Four of these, 2,000 a year, let a fork truck lift a 2,780 kg robot by forks 150 mm wide and 60 mm thick; on uneven ground two of them may carry it all, 13.6 kN upward each. Each is welded to a 20 mm steel plate on the robot's foot; from a datum on that plate's top, with x along the fork and y outward, the fork's centre line runs at y = −2 mm and two M16 cap screws, with heads 24 mm across and 16 mm high, go down into the foot at x = ±42, y = −52 mm and must be tightened from above. The plate ends at y = 72 mm. Each fork runs through two pockets, and between them the side of the robot's base stands out to y = −47 mm.

A fork needs a closed loop round it, and rectangular hollow section is sold as one. A 190 mm length of 250 × 150 × 8 in S355 is sawn off, drilled in a jig and tumbled, with no bending and no seam to weld.

The opening is 234 × 134 mm, with 118 mm of height above the screw heads. The inner wall stands close by the screws, at y = −90 mm, and the width lies outward, since the base stands in front of part of it: 199 mm is free from the base to the outer wall, which leaves 49 mm of play beside the fork. A section 180 mm wide would leave only 131 mm for a 150 mm fork.

No pocket lets the fork through on the line y = −2 mm, where it runs 30 mm into the base. The lead engineer is asked to move that line out to y = 45 mm, which sets the two forks 94 mm further apart. The fork then clears the base by 17 mm and the outer wall by 32 mm.

The floor has 17.5 mm holes for the screws. The roof has 25 mm holes in line with them, so that screw and key pass straight down.

On that line the fork's edges lift against the roof 52 mm from the inner wall and 32 mm from the outer one. Half of 13.6 kN at each bends a strip 190 mm wide and 8 mm thick to about 160 MPa, or 181 MPa if the fork lies against the outer wall, which is half of what S355 bears. The side walls see only 6 MPa in tension.

The outer wall pulls up on the floor with as much as 9.2 kN. Over a plate that ends at y = 72 mm, 80 mm of floor would stand free and be bent to 365 MPa. The plate's designer is asked to carry the plate out to y = 135 mm, which brings the floor under 80 MPa, and to make it of S355 too: 160 mm long, less two 18 mm holes, it sees up to 228 MPa at the screws.

The part in CadQuery (millimetres):

```python
"""Fork pocket."""

import cadquery as cq

POCKET_L = 190
POCKET_W = 250
POCKET_H = 150
POCKET_WALL = 8
POCKET_R = 20
POCKET_IN = -90  # the inner wall's outside, close by the screws; the width lies outward from it, to let the fork pass the base
POCKET_BOLTS = [(-42, -52), (42, -52)]
POCKET_FLOOR_HOLE_D = 17.5
POCKET_ROOF_HOLE_D = 25


def make_fork_pocket():
    outside = (
        cq.Workplane("XY", origin=(0, POCKET_IN, 0))
        .box(POCKET_L, POCKET_W, POCKET_H, centered=(True, False, False))
        .edges("|X")
        .fillet(POCKET_R)
    )
    inside = (
        cq.Workplane("XY", origin=(0, POCKET_IN + POCKET_WALL, POCKET_WALL))
        .box(2 * POCKET_L, POCKET_W - 2 * POCKET_WALL, POCKET_H - 2 * POCKET_WALL, centered=(True, False, False))
        .edges("|X")
        .fillet(POCKET_R - POCKET_WALL)
    )
    floor_holes = (
        cq.Workplane("XY", origin=(0, 0, -1))
        .pushPoints(POCKET_BOLTS)
        .circle(POCKET_FLOOR_HOLE_D / 2)
        .extrude(POCKET_WALL + 2)
    )
    roof_holes = (
        cq.Workplane("XY", origin=(0, 0, POCKET_H + 1))
        .pushPoints(POCKET_BOLTS)
        .circle(POCKET_ROOF_HOLE_D / 2)
        .extrude(-POCKET_WALL - 2)
    )
    return outside.cut(inside).cut(floor_holes).cut(roof_holes)


result = make_fork_pocket()
```
